The fixed inner half of a drone's folding arm carries a rotor that pulls up with 147 N, 814 mm from the craft's centre. Two clamping saddles, 6 mm wide and 62 mm between centres, hold it between plates 52 mm apart; the inner saddle is 106 mm from the centre on two arms and 114 mm on four, and an M4 locating screw points down into it there. The arm leaves the body through a 50 mm hole with a rubber seal, and a hinge fits over it from 307 to 382 mm, with 3.3 mm rivet holes on top at 320 and 348, on the right (looking outward) at 320 and 352, and on the left at 320; inside run three leads with a loose coil 28 mm across, the rotor must stay upright, and 12,000 are needed a year.

The worst bending is at the outer saddle's face, 171 mm from the centre: 147 N x 0.643 m = 95 N m. A round tube could turn in its clamp and tilt the rotor, so I choose an eight-sided one that is held by its flats and bevels.

At 12,000 a year a special extrusion in 6061-T6 pays. The section is 40 x 42 mm with 11 mm bevels and a 1.3 mm wall. Its section modulus is about 1,850 mm³, so the stress is 51 MPa, far below yield. The bevels also bring it through the 50 mm hole with rubber all round, and the lead coil has room inside.

It is sawn to 282 mm, from 100 to 382 mm out. The top has two 4.1 mm holes, 6 and 14 mm from the inner end, so that one piece serves both arm positions. Five rivet holes are drilled in the same jig, and the tube is anodised against spray.

CAD program (build123d, mm):

```python
"""Root tube. x = 0 is its inner end, 100 mm from the craft's centre; x runs outward and z up."""

import math
from build123d import *

SEAT_HALF = 26
INNER_FRAME = (106, 114)  # from the centre, on the side arms and on the others
ROOT_WIDTH, ROOT_HEIGHT, ROOT_CHAMFER, ROOT_WALL, ROOT_CORNER = 40, 42, 11, 1.3, 3
ROOT_START = 100
ROOT_PLAY = 0.15
FOLD_RADIUS = 386
SOCKET_WALL = 4
HINGE_WEB = 4
HINGE_RIVETS = [(-66, 0), (-38, 0), (-66, 90), (-34, 90), (-66, -90)]  # x from the fold's face at FOLD_RADIUS, and angle from the top
RIVET_HOLE = 3.3


def tan(degrees):
    return math.tan(math.radians(degrees))


def turned(point, degrees):
    c, s = math.cos(math.radians(degrees)), math.sin(math.radians(degrees))
    return (point[0] * c - point[1] * s, point[0] * s + point[1] * c)


def both_sides(half):
    """A whole outline from its right half, which runs upward."""
    return half + [(-x, y) for x, y in reversed(half) if x]


def four_ways(quarter):
    """A whole outline from its first quarter, which runs from the y axis to the x axis."""
    return both_sides([(x, -y) for x, y in quarter] + quarter[::-1])


def inset(points, by):
    """The polygon with each side moved inward."""
    pairs = list(zip(points, points[1:] + points[:1]))
    hand = math.copysign(1, sum(a[0] * b[1] - a[1] * b[0] for a, b in pairs))
    normals = [Vector(a[1] - b[1], b[0] - a[0]).normalized() * hand for a, b in pairs]
    moves = [(m + n) * (by / (1 + m.dot(n))) for m, n in zip(normals[-1:] + normals, normals)]
    return [(p[0] + v.X, p[1] + v.Y) for p, v in zip(points, moves)]


def outline(points, radius=0):
    """A polygon as a face that looks up, with rounded corners."""
    face = Face(Wire.make_polygon([(*p, 0) for p in points]))
    face = face if face.normal_at().Z > 0 else Face(Wire.make_polygon([(*p, 0) for p in reversed(points)]))
    return face.fillet_2d(radius, face.vertices()) if radius else face


def peg(d, start, end, draft=0, at=(0, 0), plane=Plane.XY):
    """A round boss or core pin of diameter d at start; it narrows toward end by the draft."""
    base = Plane(plane.from_local_coords((*at, start)), x_dir=plane.x_dir, z_dir=plane.z_dir * math.copysign(1, end - start))
    length = abs(end - start)
    return Solid.make_cone(d / 2, d / 2 - length * tan(draft), length, base) if draft else Solid.make_cylinder(d / 2, length, base)


ROOT_SECTION = four_ways([(ROOT_WIDTH / 2 - ROOT_CHAMFER, ROOT_HEIGHT / 2), (ROOT_WIDTH / 2, ROOT_HEIGHT / 2 - ROOT_CHAMFER)])
ROOT_LENGTH = FOLD_RADIUS - HINGE_WEB - ROOT_START
SOCKET_SIDE, SOCKET_TOP = ROOT_WIDTH / 2 + ROOT_PLAY + SOCKET_WALL, ROOT_HEIGHT / 2 + ROOT_PLAY + SOCKET_WALL


def rivet_plane(x, angle):
    """Where a rivet's head bears on the hinge's socket, looking outward."""
    way = Vector(0, *turned((0, 1), angle))
    return Plane(Vector(x, 0, 0) + way * (SOCKET_SIDE if angle else SOCKET_TOP), x_dir=(1, 0, 0), z_dir=way)


with BuildPart() as root:
    with BuildSketch(Plane.YZ):
        add(outline(ROOT_SECTION, ROOT_CORNER))
        add(outline(inset(ROOT_SECTION, ROOT_WALL), ROOT_CORNER - ROOT_WALL), mode=Mode.SUBTRACT)
    extrude(amount=ROOT_LENGTH)
    add([peg(RIVET_HOLE, 0, -10, plane=rivet_plane(FOLD_RADIUS - ROOT_START + x, a)) for x, a in HINGE_RIVETS], mode=Mode.SUBTRACT)
    add([peg(4.1, 0, SEAT_HALF, at=(r - ROOT_START, 0)) for r in INNER_FRAME], mode=Mode.SUBTRACT)  # the root screw's tip enters one of them

result = root.part
```
